A water pipe with small jets lies across the front of the dredging head and loosens silt ahead of the screw. Two supports carry it, so 60 a year.

The pipe is 21.3 in diameter. Its axis runs 20 ahead of the hood's front edge and 32 above the hood's flat top, which is 4 mm stainless 304. The pipe slides in bare from the side; sockets 24 in diameter and 22 long are then welded to its ends. After that it must neither turn nor shift, but the fitter has to be able to turn it to aim the jets. Seven jets push it up with about 16 N in all; knocks from debris are the harder duty. Silty water, no paint.

The load is small, but the pipe hangs ahead of the hood and will be hit, so I prefer a solid block to a bent clip. It is flat bar of 304, 55 high and 25 thick, sawn 74 long, drilled, tapped and welded to the hood. The rear 37 mm stand on the sheet, and the rest reaches out over its edge.

The pipe's bore is 22, so the pipe slides through easily. An M8 set screw from above presses it onto the bottom of the bore, which stops it turning and shifting; one spanner frees it to be aimed. The bore's axis is 0.35 higher than the pipe's, so the pressed-down pipe lies at 32. Above the bore 11.6 mm are left for the thread, and in front of it 6.

The second bore, 38 behind, can't take the pipe, and must be left out before the block is made. It lies 18 behind the hood's edge, so jets that point down would strike the sheet; and on the left only 7.5 mm lie between the block and the hood's raised end plate, too little for the pipe's 22 mm socket.

The model, in build123d:

```python
"""Jet block. A set screw presses the pipe onto the bottom of the front bore; the rear bore is of no use.

The origin lies on the hood's top, under the pipe's axis and 20 ahead of the hood's edge; x points forward.
AUGER (the screw's axis) and JET (the pipe's axis) are measured from the pivot on which the head is lifted.
"""

from build123d import *

WASH_D = 21.3
AUGER = (635, -181)
HOOD_R = 126
JET = (708, -23)
JET_BLOCK = (74, 25, 55)
JET_BORE = 22
CUT, UP = Mode.SUBTRACT, (Align.CENTER, Align.CENTER, Align.MIN)
X = Vector(1, 0, 0)
Y = Vector(0, 1, 0)


def frame(origin, z, x=None):
    """A place whose z points the given way."""
    return Plane(origin, x or (Y if abs(Vector(z).X) > 0.5 else X), z).location


def disc(d, z0, z1, mode=Mode.ADD):
    with Locations((0, 0, z0)):
        Cylinder(d / 2, z1 - z0, align=UP, mode=mode)


HOOD_TOP = AUGER[1] + HOOD_R
JET_BORES = [(x, 0, JET[1] - HOOD_TOP + (JET_BORE - WASH_D) / 2) for x in (0, -38)]
JET_BLOCK_X = -JET_BLOCK[0] / 2 + 17

with BuildPart() as block:
    with Locations((JET_BLOCK_X, 0, 0)):
        Box(*JET_BLOCK, align=UP)
    with Locations(*[frame(p, Y) for p in JET_BORES]):
        disc(JET_BORE, -JET_BLOCK[1], JET_BLOCK[1], CUT)
    disc(8, JET_BORES[0][2], JET_BLOCK[2], CUT)

result = block.part
```
